This is the soft running surface for the caster roller of a bed robot. It goes over a hard plastic core, 8.4 mm thick in the middle, 8.2 mm near its ends and 13.2 mm long, and must not creep round or off it. The core's ends rub against the fork, and the tread should not. The core's axis has to run 8.0 mm above the floor, and the nearest fixed part passes 8.4 mm from that axis. The roller usually carries 1.3 N, with 50 N now and then from a hand on the robot. It must roll quietly on hard floors, leave no marks on sheets, and let the caster swivel on the spot without scrubbing. The moulding shop can't mould one plastic over another. 50,000 a year.

Since it can't be moulded onto the core, the tread is a separate sleeve that is stretched on. TPE is soft enough for that, quiet on hard floors, and runs on an ordinary injection machine.

The bore is 8.1 mm for a core of 8.4 mm, and this stretch holds it. The core's slightly smaller ends help it on.

Outside, the radius is 8.0 mm in the middle and falls along an arc to 7.2 mm at the ends. On a hard floor only the middle touches, so the roller scrubs little when the caster swivels. The edges are rounded by 0.9 mm and don't dig into cloth.

At 12.4 mm wide it leaves 0.4 mm of core bare at each end, so the hard core meets the fork and the soft tread stays clear. The mould parts on the crown, the largest diameter, and both halves draw freely.

The model, in build123d:

```python
"""Roller tread."""

from build123d import *

ROLLER_R = 8
ROLLER_END_R = 7.2
ROLLER_W = 12.4
CORE_D = 8.4

half, bore = ROLLER_W / 2, CORE_D / 2 - 0.15
with BuildPart() as tread:
    with BuildSketch(Plane.XZ) as section:
        with BuildLine():
            Polyline((ROLLER_END_R, half), (bore, half), (bore, -half), (ROLLER_END_R, -half))
            ThreePointArc((ROLLER_END_R, -half), (ROLLER_R, 0), (ROLLER_END_R, half))
        make_face()
        fillet([v for v in section.vertices() if v.X > bore + 1], 0.9)
    revolve(axis=Axis.Z)

result = tread.part
```
